Behind the suction slot of a floor robot, 75 mm long, something must stop the dust that the air has missed, yet give way to tile edges 1.5 mm high. Take x backwards from the rear face of the suction mouth, which ends 3.5 mm above the floor, and z up from the floor. The piece hangs through an opening in the housing's floor plate (z 8 to 10) that runs back to x 1.6 and is 78.4 mm long. It lies on top of that plate, where a bar presses down to z 11.25 between x 3.5 and 4.9; screw bosses begin at x 9.2. The robot moves forwards at 0.19 m/s on gritty floors, and 200,000 are built a year.

The lip must bend thousands of times and resist grit, which calls for a rubbery material; TPE can be extruded. The section is the same all along, so an extruded L profile cut to 78 mm needs no mould. That covers the slot with 1.5 mm over at each end.

The hanging leg tapers from 1.5 mm at the housing to 0.9 mm at the tip, so the bend spreads almost evenly over its upper half instead of gathering at the housing. It ends 0.5 mm above the floor: it takes no weight off the wheels on a flat floor, and a tile edge folds it backwards. Dust finer than 0.5 mm that the air has missed passes under it: the lip doesn't stop that, and leaves it to the mop cloth that wipes the floor behind. To meet the brief, the leg must thin to 0.3 mm below z 3 and run on to z -0.3, so that its end trails on the floor; in a TPE of 60 Shore A (about 4 MPa) that end bends back 1.3 mm and drags with less than 0.1 N. The suction mouth in front keeps it from folding the other way above z 3.5; the last 3 mm can still bend forwards if the robot is pushed back over an edge.

The head lies flat, 8 mm deep and 1.5 mm thick. The bar squeezes it by 0.25 mm, a sixth, which holds it without holes or glue.

The model, in CadQuery:

```python
"""Scraper lip."""

import cadquery as cq

THIN = 1.5  # thickness of the head, and of the leg where it meets the head
FLOOR_Z = 10
LIP_LONG = 78
LIP_LOW_Z = 0.5
LIP_HEAD = 8

LIP_SECTION = [(0, LIP_LOW_Z), (0.9, LIP_LOW_Z), (THIN, FLOOR_Z), (LIP_HEAD, FLOOR_Z), (LIP_HEAD, FLOOR_Z + THIN), (0, FLOOR_Z + THIN)]

result = cq.Workplane("XZ").polyline(LIP_SECTION).close().extrude(LIP_LONG / 2, both=True)
```
